Two suspension arms on a robot vehicle must always turn equally and oppositely. A beam across the back of the vehicle does this: it rocks on a central shaft, and a rod hangs from each end. We build 100 vehicles a year with one beam each.

With the shaft's axis as datum, the rods' M6 pins sit 133.35 mm to each side and 18 mm lower. The rods' balls are behind the beam, on 8 mm spacers, about 10 mm from its mid-plane. The shaft offers a 7.95 mm seat, 4.26 mm long, between an 11.5 mm collar and an M6 nut with a 12 mm washer; the beam is to be clamped there.

Both rods load the beam the same way, up or down, with 190 N together and at most 101 N on one. It rocks 18° either way. Plugs and a button below it, within 62 mm of the middle, reach up to 72 mm under the shaft. It is in plain view and gets knocked.

All forces act nearly in one plane, so a flat plate does the work. It is laser-cut from 4.76 mm 6061-T6 and anodised. That thickness is 0.5 mm more than the shaft's seat, so the nut clamps the plate and not the shoulder behind it.

The outline is deepest at the shaft, where bending is greatest, and tapers to rounded tips. At the shaft it is 66.5 mm deep less the 8 mm hole, which gives 3,500 mm³. The stress there is at most 101 × 133.35 / 3,500 = 3.8 MPa. Fully rocked, the lower edge comes down to 53 mm within 62 mm of the middle, clear of the plugs.

The balls' offset tips the plate on its collar with 190 × 10 = 1,900 N mm. Over the collar's 5.75 mm radius, 330 N of clamping holds that, which an M6 nut far exceeds.

The pivot hole is reamed to 8 mm; the pin holes are 6.2 mm. A second pair of 6.2 mm holes lies 173 mm out.

CAD program (build123d, mm):

```python
"""Differential plate. The pivot is its origin, and its front face lies on z = 0."""

import math
from build123d import *

BEARING_BORE = 8
PLATE_T, PLATE_UP, PLATE_DOWN, PLATE_APEX_R, PLATE_KEEL_R, PLATE_TIP_R = 4.76, 33, 33.5, 14, 40, 9.5
PIN_Y, SPARE_Y, PIN_DROP, PIN_HOLE = 133.35, 173, 18, 6.2
SIDES = (-1, 1)  # right, left
PLATE_HOLES = [(s * y, -PIN_DROP) for s in SIDES for y in (PIN_Y, SPARE_Y)]
PLATE_LOBES = [(SPARE_Y, -PIN_DROP, PLATE_TIP_R), (0, PLATE_UP - PLATE_APEX_R, PLATE_APEX_R), (-SPARE_Y, -PIN_DROP, PLATE_TIP_R), (0, PLATE_KEEL_R - PLATE_DOWN, PLATE_KEEL_R)]


def plate_edges():
    """The four straight edges, anticlockwise, each tangent to two of the plate's round corners."""
    edges = []
    for (x0, y0, r0), (x1, y1, r1) in zip(PLATE_LOBES, PLATE_LOBES[1:] + PLATE_LOBES[:1]):
        out = math.atan2(y1 - y0, x1 - x0) - math.acos((r0 - r1) / math.hypot(x1 - x0, y1 - y0))
        edges.append([(x + r * math.cos(out), y + r * math.sin(out)) for x, y, r in ((x0, y0, r0), (x1, y1, r1))])
    return edges


edges = plate_edges()
with BuildPart() as beam:
    with BuildSketch():
        with BuildLine():
            for before, edge, lobe in zip(edges[-1:] + edges, edges, PLATE_LOBES):
                RadiusArc(before[1], edge[0], -lobe[2])
                Line(*edge)
        make_face()
        Circle(BEARING_BORE / 2, mode=Mode.SUBTRACT)
        with Locations(*PLATE_HOLES):
            Circle(PIN_HOLE / 2, mode=Mode.SUBTRACT)
    extrude(amount=-PLATE_T)

result = beam.part
```
